Design the near half of a robot arm's outer link, which is split lengthwise. x runs from the elbow axis to the wrist axis at 150, y up, z outward from the split.

Elbow: a hexagon, 13.04 mm across flats, drives this half from z = 11.5 to 16.5. The inner link's head, 30 mm wide, turns between the halves out to z = 11. Other plates begin at z = 17. Between them a pivot, 10.6 mm across, passes 37.5 mm from the elbow axis, from 40 to 145 degrees above x.

Wrist: a flanged bearing, 8 mm outside with a 9.2 x 0.6 mm flange, its outer face at z = 6. The wrist's fork begins at z = 11.5.

A flat cable, 6 mm wide, enters above the elbow, runs inside and leaves upward within 15 mm of the wrist.

The other half brings M2.5 screws at (128.9, 0.8), (75.4, 7.9) and (15, 19.2), and a 2.5 mm dowel at (123, 1.6) that alone sets its angle.

Torque at the hexagon is 1.1 N m steady, 6 N m peak. 1,500 a year, indoors, in view.

Two widths have to meet in one piece: a fork that straddles the inner link, and a slim shank that fits the wrist. The fork's cheek is 5 mm thick, from z = 11.5 to 16.5, which leaves 0.5 mm to the neighbours on either side. Between x = 38 and 62 the outside runs in to z = 10.

I mill it from an aluminium block and anodise it black. A 13 mm hexagonal hole is pressed over the driving hexagon, so torque passes through flats, without a key or play. A milling cutter can't reach its sharp corners, so it is broached from a 13.2 mm round hole.

The shank is 12 mm high. A channel 4.2 mm deep in each half gives the cable 8.4 mm of width, with a rounded exit on top near the wrist. Deeper pockets leave a 2 mm outer skin.

The dowel alone sets the other half's angle, so its hole and the wrist bearing's seat are reamed in one set-up. The screws go into blind M2.5 threads, which keeps this side plain.

The model, in FreeCAD:

```python
"""Forearm."""

import math
import FreeCAD as App
import Part
from FreeCAD import Vector

LINK = 150


def polar(r, angle, x=0.0, y=0.0):
    return x + r * math.cos(math.radians(angle)), y + r * math.sin(math.radians(angle))


LEAD = 0.3
PRESS = 0.02
JOURNAL = 0.01
PITCH = {2: 0.4, 2.5: 0.45, 3: 0.5, 4: 0.7}
BEARINGS = {"6805": (25, 37, 7), "6800": (10, 19, 5), "6702": (15, 21, 4), "6701": (12, 18, 4), "688": (8, 16, 5), "685": (5, 11, 5), "MR105": (5, 10, 4), "MF85": (5, 8, 2.5)}
FLANGE_T = 0.6
SEATS = {size: outside - JOURNAL for size, (_, outside, _) in BEARINGS.items()}  # N7
PULLEY_HEX = 13
FORK_R, FORK_IN, FORK_OUT, FORE_Z, FORE_H, FORE_SLOPE, RAMP = 15, 11.5, 16.5, 10, 12, 7.6, (38, 62)
BUMP, SCALLOP_R, FORE_SCREWS = (15, 19.2), 6.5, (21, 75)
FORE_DOWEL, FORE_DOWEL_D, CABLE_HALF = 27, 2.5, 4.2
BEVEL_FROM, BEVEL_TO, BEVEL_FOOT = 121, 4, FORE_Z - 2.5
KNUCKLE_Z = 6


def outline(*corners):
    """A face through corners (x, y) or (x, y, radius)."""
    points, runs = [Vector(c[0], c[1], 0) for c in corners], []
    for k, corner in enumerate(corners):
        p, r = points[k], corner[2] if len(corner) > 2 else 0
        if not r:
            runs.append([p])
            continue
        a, b = (points[k - 1] - p).normalize(), (points[(k + 1) % len(points)] - p).normalize()
        half = a.getAngle(b) / 2
        middle = (a + b).normalize()
        runs.append([p + a * (r / math.tan(half)), p + middle * (r / math.sin(half) - r), p + b * (r / math.tan(half))])
    edges = []
    for run, following in zip(runs, runs[1:] + runs[:1]):
        if len(run) > 1:
            edges.append(Part.Arc(*run).toShape())
        if (run[-1] - following[0]).Length > 1e-5:
            edges.append(Part.LineSegment(run[-1], following[0]).toShape())
    return Part.Face(Part.Wire(edges))


def prism(face, z0, z1):
    """The face, drawn from z0 to z1."""
    return face.translated(Vector(0, 0, z0)).extrude(Vector(0, 0, z1 - z0))


def section(outside):
    """Half the section of a round piece, from (diameter, z)."""
    back = [(0, outside[-1][1]), (0, outside[0][1])]
    points = [Vector(d / 2, 0, z) for d, z in dict.fromkeys([*outside, *back])]
    return Part.Face(Part.makePolygon(points + points[:1]))


def holes(part, spots, *steps):
    """Round holes along z, each through the steps (diameter, z)."""
    tool = section(steps).revolve(Vector(0, 0, 0), Vector(0, 0, 1), 360)
    return part.cut([tool.translated(Vector(x, y, 0)) for x, y in spots])


def seat(d, mouth, floor):
    """The steps of a bore with its lead-in."""
    return (d + 2 * LEAD, mouth), (d, mouth + math.copysign(LEAD, floor - mouth)), (d, floor)


def point(d, z, way):
    return (d, z), (0, z + way * d / 2 * math.tan(math.radians(20)))


def tapped(d, mouth, end):
    """The steps of a blind thread: the core hole runs on two and a half pitches."""
    way, core = math.copysign(1, end - mouth), round(d - PITCH[d], 2)
    return (d, mouth), (d, end), (core, end), *point(core, end + way * 2.5 * PITCH[d], way)


def reamed(d, mouth, end):
    way, pilot = math.copysign(1, end - mouth), round(d - 0.2, 1)
    return *seat(d, mouth, end), (pilot, end), *point(pilot, end + way * 0.6, way)


def slope(height, angle):
    return abs(height) * math.tan(math.radians(angle))


def along_forearm(back, up=0.0):
    """A point on the forearm's shank, so far back from the wrist pivot and up from its middle."""
    return polar(up, 90 - FORE_SLOPE, *polar(back, 180 - FORE_SLOPE, LINK))


def ramp_profile():
    """How the fork narrows to the shank, as (x, z)."""
    return outline((RAMP[0] - 10, FORK_OUT), (RAMP[0] + 2, FORK_OUT, 12), (RAMP[1] - 2, FORE_Z, 20), (LINK + 10, FORE_Z), (LINK + 10, FORK_OUT + 5), (RAMP[0] - 10, FORK_OUT + 5))


def forearm_screws():
    return [along_forearm(back, -2) for back in FORE_SCREWS] + [BUMP]


def forearm_shell():
    """What both halves of the forearm have."""
    half = FORE_H / 2

    def shank(a, b, r):
        return outline((*along_forearm(a, -4.4), r), (*along_forearm(b, -4.4), r), (*along_forearm(b, 4.4), r), (*along_forearm(a, 4.4), r))

    # the two corners beyond the pivot make the round end at the wrist
    side = outline(polar(FORK_R, -55), (*along_forearm(110, -half), 28), (*along_forearm(-half, -half), half), (*along_forearm(-half, half), half), (*along_forearm(117, half), 2), (28.5, 15.2, SCALLOP_R), (BUMP[0] + 1.5, BUMP[1] + 8.6, 7.5), polar(FORK_R, 128))
    p = Part.makeCylinder(FORK_R, FORK_OUT).fuse(prism(side, 0, FORK_OUT)).removeSplitter()
    p = p.cut(prism(ramp_profile(), -40, 40).rotated(Vector(0, 0, 0), Vector(1, 0, 0), 90))

    width = slope(10, 30)
    crest = [Part.makeCone(0, width, 10, Vector(*along_forearm(s, half), BEVEL_FOOT)) for s in (BEVEL_FROM, BEVEL_TO)]
    corners = [
        Vector(*along_forearm(BEVEL_FROM, half), BEVEL_FOOT),
        Vector(*along_forearm(BEVEL_FROM, half + width), BEVEL_FOOT + 10),
        Vector(*along_forearm(BEVEL_FROM, half - width), BEVEL_FOOT + 10),
    ]
    groove = Part.Face(Part.makePolygon(corners + corners[:1])).extrude(Vector(*polar(BEVEL_FROM - BEVEL_TO, -FORE_SLOPE), 0))
    p = p.cut([*crest, groove])

    p = p.cut(prism(outline((-30, 40), (2, 40), (2, 17.2, 1), (8, 17.2, 2), (11, 16, 2), (22, 16, 2), (22, 10), (49, 0.3), (49, -30), (-30, -30)), 0, FORK_IN))

    # the tool cable's way, rounded where it leaves
    mouth = [(*along_forearm(7, half + 0.1), 3), along_forearm(2, half + 0.1), along_forearm(2, 8), along_forearm(15, 8), along_forearm(15, half + 0.1), (*along_forearm(13, half + 0.1), 0.8), (*along_forearm(13, 4.4), 0.8)]
    cable = outline((18, 11.5), (34, 10, 10), along_forearm(102, -4.4), (*along_forearm(7, -4.4), 2), *mouth, along_forearm(102, 4.4), (30, 15.2, 10), (18, 16))
    p = p.cut(prism(cable, 0, CABLE_HALF))

    for a, b in ((FORE_DOWEL, FORE_SCREWS[0]), (FORE_SCREWS[1], FORE_SCREWS[1])):
        boss = outline(along_forearm(a + 2.7, -5), along_forearm(b - 2.7, -5), (*along_forearm(b - 2.7, 0.7), 2.6), (*along_forearm(a + 2.7, 0.7), 2.6))
        p = p.fuse(prism(boss, 0, CABLE_HALF)).removeSplitter()
    for a, b in ((100, FORE_SCREWS[1] + 5), (FORE_SCREWS[1] - 5, FORE_DOWEL + 5)):
        p = p.cut(prism(shank(a, b, 2.2), CABLE_HALF, FORE_Z - 2))
    return holes(p, [(LINK, 0)], (10.2, FORE_Z), (10.2, KNUCKLE_Z - FLANGE_T), *seat(SEATS["MF85"], KNUCKLE_Z - FLANGE_T, 0))


p = forearm_shell()

# for the driving hexagon
hexagon = outline(*[polar(PULLEY_HEX / 2 / math.cos(math.radians(30)), 60 * k) for k in range(6)])
p = p.cut(prism(hexagon, FORK_IN, FORK_OUT))
p = p.cut(Part.makeCylinder(PULLEY_HEX / 2 + 0.1, FORK_OUT - FORK_IN, Vector(0, 0, FORK_IN)))

p = holes(p, forearm_screws(), *tapped(2.5, 0, 7.2))
p = holes(p, [along_forearm(FORE_DOWEL, -2)], *reamed(FORE_DOWEL_D + PRESS, 0, 6.5))  # the dowel alone sets the other half's angle, and enters before that half meets the drive at the elbow

result = p.removeSplitter()
Part.show(result)
```
